- The hub ties a servo's horn, a bearing's inner ring and a turning link together in a robot's neck and arm joints.
- Datum: the link's face, z = 0, z toward the servo.
- Inner ring: bore 40 mm, z 2.5 to 9.5. The link's shoulder bears on it at z = 2.5, and the hub must clamp it from the other side.
- Link: a 21.7 mm spigot that reaches z = 4.8, and four M4 bolts at x ±8.5, y ±13, whose tips reach z = 10.
- Horn: 20 mm in diameter, face at z = 12.5, four M3 threads on a 14 mm circle. Its screws go in from the link's side before the link is fitted.
- Torque: 8.2 N m at stall. Tilt: 10 N m.
- Around the hub, 49 mm is free beyond z = 9.5.
- Yearly need: 250.

Everything here must run true to the bearing, so I turn the hub from 6061-T6. Bearing seat, shoulder and pilot recess come from one chucking, and the bolt holes follow in a jig.

The seat is 40.01 mm, a light press. A 43 mm flange bears on the ring at z = 9.5. The hub ends at z = 2.8, 0.3 mm inside the ring, so the link's bolts clamp the ring and not the hub's end.

A 22 mm recess takes the link's spigot, and its floor at z = 8.5 takes the horn screws' heads. On the other side a recess 1 mm deep centres the horn.

The M4 threads lie 15.5 mm from the axis, with 2.5 mm of metal both to the recess and to the seat. They hold 7.2 mm of thread. Tilt of 10 N m over the short spacing of 17 mm puts about 290 N on each bolt.

The model, in build123d:

```python
"""Turn hub."""

import math
from typing import NamedTuple
from build123d import *

METAL_PRESS = 0.01
SEAT_GAP = 0.3  # the hub ends this far inside the inner ring, so that the link clamps the ring
TURN_BEARING = (40, 52, 7)
TURN_LIP = 2.5
TURN_HORN_Z = 12.5
TURN_FLANGE_D = 43
TURN_RECESS = (22, 6)
TURN_DECK = (TURN_LIP + TURN_BEARING[2], 19)
TURN_BOLTS = (8.5, 13)  # x and y of the link's bolts, on both sides of the axis


class Servo(NamedTuple):
    """In the servo's own frame, not the hub's: the output points along +z and ends at z = 0; the case lies toward +x."""

    x: tuple
    width: float
    z: tuple
    tab: float
    tab_z: tuple
    holes: list
    horn: tuple = ()  # diameter, thickness, bolt circle
    shaft: float = 6


STANDARD = Servo((-10, 30), 20, (-43, -6), 7, (-16, -13.5), [(x, y) for x in (-14.5, 34.5) for y in (-5, 5)], (20, 4, 14))  # 49 x 10 holes


def circle_of(d, count=4, first=45):
    return [(d / 2 * math.cos(a), d / 2 * math.sin(a)) for a in (math.radians(first + k * 360 / count) for k in range(count))]


HEADS = {"ISO4762": lambda d: ({2.5: 4.5, 3: 5.5, 4: 7, 5: 8.5, 6: 10}[d], d), "ISO7380": lambda d: (1.9 * d, 0.55 * d), "TAPPING": lambda d: (1.9 * d, 0.83 * d)}
SPRING_WASHERS, WASHER_PLAY = {3: (3.2, 7, 0.6), 4: (4.3, 9, 1)}, 0.6  # DIN 6796: bore, outside, thickness. They keep the preload of short screws, and of those that clamp nylon to metal
CLEARANCE = {2.2: 2.6, 2.5: 2.9, 2.9: 3.4, 3: 3.4, 3.5: 4, 4: 4.5, 5: 5.5, 6: 6.6}


class Screws(NamedTuple):
    """A set of like screws, driven along way; their heads, or the spring washers under them, bear at seat on that axis."""

    standard: str
    d: float
    length: float
    way: str
    seat: float
    spots: list
    washer: bool = False

    @property
    def name(self):
        return {"ISO4762": "Cap screw M", "ISO7380": "Button screw M", "TAPPING": "Tapping screw "}[self.standard] + f"{self.d:g}x{self.length:g}"

    def along(self, depth):
        return self.seat + (depth if self.way[0] == "+" else -depth)


TURN_LINK_BOLTS = Screws("ISO4762", 4, 16, "+z", -5, [(u * TURN_BOLTS[0], v * TURN_BOLTS[1]) for u in (1, -1) for v in (1, -1)], washer=True)
TURN_HORN_SCREWS = Screws("ISO4762", 3, 8, "+z", TURN_LIP + TURN_RECESS[1], circle_of(STANDARD.horn[2], first=45))
ADD = Mode.ADD
CUT = Mode.SUBTRACT
AXES = dict(x=Vector(1, 0, 0), y=Vector(0, 1, 0), z=Vector(0, 0, 1))


def across(axis, at):
    """The sketch plane across an axis. Its coordinates are y, z for x; x, z for y; x, y for z."""
    return dict(x=Plane.YZ.offset(at), y=Plane.XZ.offset(-at), z=Plane.XY.offset(at))[axis]


def polygon(points, r=0):
    with BuildSketch() as sketch:
        Polygon(*points, align=None)
        if r:
            fillet(sketch.vertices(), r)
    return sketch.face()


def cylinders(d, axis, a, b, spots):
    return [Solid.make_cylinder(d / 2, abs(b - a), Plane(across(axis, min(a, b)).from_local_coords(tuple(p)), z_dir=AXES[axis])) for p in spots]


def rod(d, axis, a, b, spots=((0, 0),), mode=ADD):
    add(cylinders(d, axis, a, b, spots), mode=mode)


def hole(d, axis, a, b, spots=((0, 0),)):
    rod(d, axis, a, b, spots, CUT)


def turned(profile, axis="z", at=(0, 0), mode=ADD):
    """Revolves a profile of (radius, height) points, or such a face, about an axis."""
    face = profile if isinstance(profile, Face) else polygon(profile)
    add(Plane(across(axis, 0).from_local_coords(tuple(at)), z_dir=AXES[axis]) * Solid.revolve(Plane.XZ * face, 360, Axis.Z), mode=mode)


def head_room(screws):
    """The diameter of a counterbore for a screw's head or its washer."""
    return SPRING_WASHERS[screws.d][1] + WASHER_PLAY if screws.washer else round(HEADS[screws.standard](screws.d)[0] + 0.9)


def clear(screws, through, sink=0):
    """Clearance holes, and counterbores that reach sink behind the heads."""
    hole(CLEARANCE[screws.d], screws.way[1], screws.seat, screws.along(through), screws.spots)
    if sink:
        hole(head_room(screws), screws.way[1], screws.seat, screws.along(-sink), screws.spots)


def tapped(screws, start, end):
    hole(screws.d, screws.way[1], screws.along(start), screws.along(end), screws.spots)


def turn_hub_profile():
    r, flange, top = (TURN_BEARING[0] + METAL_PRESS) / 2, TURN_FLANGE_D / 2, TURN_HORN_Z + 1
    recess, floor, horn = TURN_RECESS[0] / 2, TURN_LIP + TURN_RECESS[1], STANDARD.horn[0] / 2 + 0.1
    face = TURN_LIP + SEAT_GAP
    return [(recess + 0.4, face), (r - 0.5, face), (r, face + 0.5), (r, TURN_DECK[0]), (flange, TURN_DECK[0]), (flange, top), (horn, top), (horn, TURN_HORN_Z), (4, TURN_HORN_Z), (4, floor), (recess, floor), (recess, face + 0.4)]


with BuildPart() as part:
    turned(turn_hub_profile())
    clear(TURN_HORN_SCREWS, 4)
    tapped(TURN_LINK_BOLTS, 0, 20)

result = part.part
```
